- Ends the downward stroke of a robot's vertical tool shaft, and keeps the shaft from falling out of its guides.
- Mates with the shaft's top end: M15 x 1 thread, 6 mm long, above a Ø16 shoulder. Datum: that shoulder.
- Lands on a rubber ring, 30 outside and 17 inside, which stands still while the shaft may turn.
- At the top of the stroke it enters a round opening of Ø33 in the cover, level with the cover's top.
- Load: 300 N peak thrust from the drive; in a runaway it lands at 1.3 m/s.
- Fitted and removed with a spanner when the shaft is serviced.
- Dry, indoors. One per robot, 300 a year.

A clamped ring could creep along the shaft under repeated blows, so this stop holds by its thread and is meant to seat on the shoulder. For that the shaft needs a relief groove at the shoulder, 1.6 mm wide and Ø13.5, which is asked of the shaft's designer. The shaft is still drawn without it, and must get it before either part is made. A thread can't be cut to full depth right up to a shoulder, so without the groove the nut jams on the run-out, a millimetre or two short, and stands that much above the shaft's end. The nut's lower mouth opens only to Ø15.1, which leaves 0.45 mm of the shoulder's 0.5 mm to seat on; a 0.3 mm chamfer there would leave 0.2 mm.

It is turned from free-cutting steel and zinc plated. The height is 6 mm, the length of the shaft's thread, so once the nut seats on the shoulder, nothing stands above the shaft's end when it is raised. The diameter is 30 mm: it covers the rubber ring and still passes the 33 mm opening with 1.5 mm a side. 300 N on about 450 mm² presses the rubber with 0.7 MPa. The shock of a runaway is to be tested.

Two flats, 27 mm apart, are milled for the spanner. The round edges are chamfered 0.3 mm, but the lower mouth only 0.05 mm. The nut goes on with that smaller mouth down; the other way up, it has only 0.2 mm to seat on.

CAD program (FreeCAD, mm):

```python
"""Stop nut. Keeps the quill in its nuts by a thread; it goes on with threadlocker."""

import FreeCAD as App
import Part
from FreeCAD import Vector

COLLAR_D = 30
STOP_NUT = dict(thread=15, pitch=1, h=6, flats=27, edge=0.3, seat_edge=0.05)  # M15 x 1, on a shoulder of the quill

nut = Part.makeCylinder(COLLAR_D / 2, STOP_NUT["h"])
nut = nut.makeChamfer(STOP_NUT["edge"], [e for e in nut.Edges if isinstance(e.Curve, Part.Circle)])
nut = nut.cut(Part.makeCylinder(STOP_NUT["thread"] / 2, STOP_NUT["h"] + 2, Vector(0, 0, -1)))
for z, size in ((0, STOP_NUT["seat_edge"]), (STOP_NUT["h"], STOP_NUT["edge"])):  # the lower mouth opens only to 15.1, to leave a seat on the shoulder
    mouth = [
        e for e in nut.Edges
        if isinstance(e.Curve, Part.Circle)
        and abs(e.Curve.Radius - STOP_NUT["thread"] / 2) < 1e-4
        and abs(e.CenterOfMass.z - z) < 1e-4
    ]
    nut = nut.makeChamfer(size, mouth)
nut = nut.common(Part.makeBox(STOP_NUT["flats"], 2 * COLLAR_D, STOP_NUT["h"], Vector(-STOP_NUT["flats"] / 2, -COLLAR_D, 0)))

result = nut
Part.show(result)
```
